This housing surrounds the motor of a drone's spray disc and leads the spray liquid round it. Heights are from the motor's lower face, on its axis.

- Motor: sealed can, 40 mm across, its lower edge bevelled 2 mm inwards; 500 W; two M3 threads on a 25 mm circle in the lower face; a 9 mm shaft shoulder below.
- Cap: sits at height 60 with a 45.4 mm spigot 5 mm deep, and four M3 screws on a 51.5 mm circle.
- O-ring 40 x 3.5 round the can, under the spigot.
- Valve with M10 thread, from the side at height 38.
- Spray disc: ribs 16.5 mm and hub 11 mm below the motor; liquid must land 16 to 36 mm from the axis.
- Flow up to 8 l/min of pesticide or fertiliser.
- 600 a year.

Everything but the screw holes, jets and inlet is round, so I turn it from 6061-T6 bar, which also conducts the motor's heat well, and anodise it against the liquid.

A 43.4 mm bore leaves a 1.7 mm water gap round the can. At 8 l/min the liquid runs down this gap from the inlet at 0.6 m/s on average. Near the top the bore opens to 45.6 mm: the O-ring then has 2.8 mm of room and is squeezed by a fifth.

The motor stands on a 6 mm floor, screwed from below. Eight 2.5 mm jets pierce the floor on a 40.3 mm circle, under the can's bevel, so that the can does not cover them. They pass 8 l/min at 3.4 m/s. The outside is 58 mm across, because the wall has to hold the M10 thread and the cap's four M3 threads. Below, it tapers to 48 mm.

The part in CadQuery (millimetres):

```python
"""Cooling jacket. z points up along the motor's axis; the motor's lower face, height 0 in the brief, is at z = -246."""

import cadquery as cq

PITCH = {3: 0.5}
CLEAR = {3: 3.4}
CAP_PCD = 51.5
JET_PCD = 40.3
JETS = 8
JET_D = 2.5
CAN_PCD = 25
INLET_Z = -208
JACKET = {"out": [(24, -252), (29, -244), (29, -186)], "in": [(23.3, -186), (22.8, -187.5), (22.8, -196), (21.7, -196), (21.7, -246), (6, -246), (6, -252)]}

top = cq.Workplane("XY", origin=(0, 0, -186))
bottom = cq.Workplane("XY", origin=(0, 0, -252))


def tapped(body, d, pcd, count, start, depth):
    """A blind thread, drilled three pitches deeper."""
    return (
        body.copyWorkplane(top)
        .polarArray(pcd / 2, start, 360, count)
        .circle((d - PITCH[d]) / 2)
        .cutBlind(-(depth + 3 * PITCH[d]))
        .copyWorkplane(top)
        .polarArray(pcd / 2, start, 360, count)
        .circle(d / 2)
        .cutBlind(-depth)
    )


piece = (
    cq.Workplane("XZ")
    .polyline(JACKET["out"] + JACKET["in"])
    .close()
    .revolve(360, (0, 0, 0), (0, 1, 0))
)
piece = tapped(piece, 3, CAP_PCD, 4, 45, 7)
piece = (
    piece.copyWorkplane(bottom)
    .polarArray(JET_PCD / 2, 0, 360, JETS)
    .circle(JET_D / 2)
    .cutBlind(6)
    .copyWorkplane(bottom)
    .polarArray(CAN_PCD / 2, 90, 360, 2)
    .circle(CLEAR[3] / 2)
    .cutBlind(6)
)
inlet = cq.Workplane("YZ", origin=(15, 0, INLET_Z)).circle(10 / 2).extrude(15)

result = piece.cut(inlet)
```
